Inside a robot's wrist head, two belt pulleys run side by side on concentric shafts, and one shaft needs a bearing between them. Design the piece that carries that bearing.

The head has an 89 mm bore that ends on a narrow ledge, where it steps down to 87 mm. Measured from the ledge, one pulley's rotating face is 1.5 mm below it and the other's is 10 mm above it. The bearing is a 6902, 15 × 28 × 7 mm, and sits on the bore's axis. It takes up to 1,300 N sideways from belt tension. Bearing and bore must run true to each other, as the shaft has two more bearings further along. The piece goes in once, from the open end of the bore, and stays. 60 a year.

There are 11.5 mm between the moving faces, and the bearing takes 7 mm of that. A plain disc is all that fits, and all that is needed.

It is 8.5 mm thick: the bearing's 7 mm and a 1.5 mm lip that stops the outer ring. The lip's 25 mm opening holds the 28 mm ring by its edge and leaves the shaft and inner ring free. Lying on the ledge, the disc keeps 1.5 mm from each pulley.

The disc is 6061 aluminium. At 1,300 N the seat carries 1,300 / (28 × 7) = 6.6 MPa. Rim and seat are turned in one chucking, so they share an axis without any later setting. The rim is 0.03 mm smaller than the bore, which leaves a film for retaining compound. A press fit could distort the thin disc and its bearing seat.

CAD program (build123d, mm):

```python
"""Yaw bearing plate. The ledge is at z = -21, and the bore's open end lies toward +z."""

from build123d import *

K6 = 0.01
SNUG = 0.02
SLIP = 0.03
BEARINGS = {"32009": (45, 75, 20), "3202": (15, 35, 15.9), "6002": (15, 32, 9), "16006": (30, 55, 9), "6811": (55, 72, 9), "6807": (35, 47, 7),
            "6805": (25, 37, 7), "6902": (15, 28, 7), "6803": (17, 26, 5), "6802": (15, 24, 5), "6900": (10, 22, 6), "6000": (10, 26, 8)}
HEAD_BORES = {"pitch": (91, 11), "yaw": (89, -21), "roll": (87, -40)}  # diameter and floor of each pulley's room; a bearing plate lies on the first two floors
PLATE_LIP = 1.5


def spin(points):
    with BuildSketch(Plane.XZ, mode=Mode.PRIVATE) as half:
        Polygon(*points, align=None)
    revolve(half.sketch, Axis.Z)


def turn(start, outside, bore=(), edge=0.5):
    """A stepped round body from z = start. Each step is (diameter, the z at which it ends); outer corners are chamfered."""
    def stairs(steps):
        return [p for (d, z), z0 in zip(steps, [start] + [z for _, z in steps]) for p in (Vector(d / 2, z0), Vector(d / 2, z))]
    ring = stairs(outside) + stairs(bore or [(0, outside[-1][1])])[::-1]
    points = []
    for before, here, after in zip(ring[-1:] + ring, ring, ring[1:] + ring[:1]):
        back, on = before - here, after - here
        size = min(edge, 0.4 * back.length, 0.4 * on.length)
        points += [here + back.normalized() * size, here + on.normalized() * size] if size and here.X and on.cross(back).Z > 0 else [here]
    spin([(p.X, p.Y) for p in points])


def housed(size):
    """A bearing's seat in its housing, N7, and its width."""
    _, d, width = BEARINGS[size]
    return d - (SNUG if d > 30 else K6), width


def plate_seat(axis):
    return HEAD_BORES[axis][1] + PLATE_LIP


axis = "yaw"
size = "6902"

(d, floor), (seat, width), y = HEAD_BORES[axis], housed(size), plate_seat(axis)
with BuildPart() as plate:
    turn(floor, [(d - SLIP, y + width)], [(BEARINGS[size][1] - 3, y), (seat, y + width)], edge=0.3)

result = plate.part
```
